Four toggles of a breaker stand side by side at 18 mm pitch, and a finger must be able to throw them as one with up to 40 N. Measured from the toggles' common axis, each arm is 9 mm wide and ends at 16 mm in a dovetail 3 mm long, 2.2 mm thick at the neck and 3 mm at the tip; the arms swing from 33° above straight out to 39° below, and the breaker's flat front lies 7 mm from the axis. The breaker is 72 mm wide with another device right beside it, the cabinet reaches 44 °C, and 2,000 pieces are needed a year.

What is asked for is a grip that locks onto four dovetails and clears the breaker's front. The same section serves all along the row, so it is an extruded PVC channel, sawn to length. Extrusion gives the undercut slot for nothing; a moulding would need a core drawn out along the whole bar. A year's need is only 2,000 × 0.069 = 138 m. PVC insulates and resists flame.

The slot is 0.09 mm tighter than the dovetails, and the bar is pressed on along the row. Its lips reach 0.4 mm behind each side of a dovetail, so a pull outward cannot take it off.

Outside it measures 5.4 × 4.2 mm, with a 1.2 mm back and 1 mm corners for the finger. At the lower end of the swing its inner edge stays 13 cos 39° - 2.7 sin 39° - 7 = 1.4 mm off the front. At 69 mm long it covers all four arms and stops 1.5 mm short of each side of the breaker.

CAD program (FreeCAD, mm):

```python
"""Tie bar. A channel, pressed along the toggles' dovetails.

x runs along the row from its middle, y up and z out of the breaker's front. The toggles' axis lies at y = -9, z = 57; the arms are drawn 33 degrees below straight out.
"""

import math
import FreeCAD as App
import Part
from FreeCAD import Vector

module = 18
toggle_y = -9
toggle_z = 57
toggle_reach = 16
toggle_t = 3
toggle_throw = 66
toggle_at = (toggle_y, toggle_z)
toggle_neck = 2.2
grip_t = 1.2
grip_slot = 3
tie_bar_l = 4 * module - 3
press_grip = 0.09


def prism(points, start, end):
    """A polygon in y and z, extruded along x."""
    corners = [Vector(start, y, z) for y, z in points]
    face = Part.Face(Part.makePolygon(corners + corners[:1]))
    return face.extrude(Vector(end - start, 0, 0))


def polar(r, angle, centre=(0, 0)):
    return centre[0] + r * math.cos(math.radians(angle)), centre[1] + r * math.sin(math.radians(angle))


def toggle_arm(angle, reach, thick=toggle_t):
    """An arm out of the toggle's pivot, in y and z; the angle is upward from straight out."""
    roots = [polar(thick / 2, -angle + turn, toggle_at) for turn in (0, 180)]
    return [roots[0], polar(reach, 90 - angle, roots[0]), polar(reach, 90 - angle, roots[1]), roots[1]]


def grip_outline():
    near, far = (toggle_arm(-toggle_throw / 2, toggle_reach + d, toggle_t + 2 * grip_t) for d in (-grip_slot, grip_t))
    return [near[1], far[1], far[2], near[2]]


def toggle_dovetail(grip=0):
    neck, tip = (toggle_arm(-toggle_throw / 2, toggle_reach - d, t - grip) for d, t in ((grip_slot, toggle_neck), (0, toggle_t)))
    return [neck[1], tip[1], tip[2], neck[2]]


def tie_bar_section():
    return [*grip_outline(), *toggle_dovetail(press_grip)[::-1]]


bar = prism(tie_bar_section(), -tie_bar_l / 2, tie_bar_l / 2)

# The two outer corners of the grip are rounded
rounded = [Vector(0, y, z) for y, z in grip_outline()[1:3]]
edges = [e for e in bar.Edges if any(e.CenterOfMass.distanceToPoint(p) < 0.01 for p in rounded)]
result = bar.makeFillet(1, edges)
Part.show(result)
```
